- The point on which one leg of a 200 g toy quadcopter stands: about 0.5 N at rest, far more in a hard landing.
- It should not slip on a smooth table or mark it.
- Leg: flat underside, 10.4 mm across, 1.0 mm above the ground, with a central 5.0 mm hole through a 1.1 mm floor.
- Motor leads loop down to 2 mm above that floor's inner face, and must not be touched.
- Fitted from below by hand, without glue; a worn one should pull out.
- Quantity: 400,000 a year, four to an aircraft.

Grip, a soft landing and a push fit all ask for something rubbery. I choose a thermoplastic elastomer, because it runs in ordinary injection moulds.

The pad is 8.6 mm across, inside the leg's flat underside, and 1.0 mm thick. Its lower edge is chamfered by 0.4 mm so that it doesn't catch and peel.

The stem is 5.2 mm thick in the 5.0 mm hole, so it stays squeezed and doesn't rattle. Above the 1.1 mm floor it widens to a 5.7 mm barb. The elastomer gives enough to push the barb through, and a firm pull brings it out again. A tapered tip, 4.4 mm at its end, finds the hole.

The barb ends 1.1 mm above the floor, which leaves 0.9 mm to the motor leads. The mould parts at the pad's shoulder, and the barb springs out of its undercut.

The part in CadQuery (millimetres):

```python
"""Foot."""

import cadquery as cq

POD_WALL = 1.1
LEG_Z = 1
FOOT_D = 8.6
FOOT_STEM = 5

r, s, barb = FOOT_D / 2, FOOT_STEM / 2 + 0.1, LEG_Z + POD_WALL
foot = (
    cq.Workplane("XZ")
    .polyline([(0, 0), (r - 0.4, 0), (r, 0.4), (r, LEG_Z), (s, LEG_Z), (s, barb), (s + 0.25, barb + 0.05), (s + 0.25, barb + 0.3), (s - 0.4, barb + 1.1), (0, barb + 1.1)])
    .close()
    .revolve(360, (0, 0), (0, 1))
)

result = foot
```
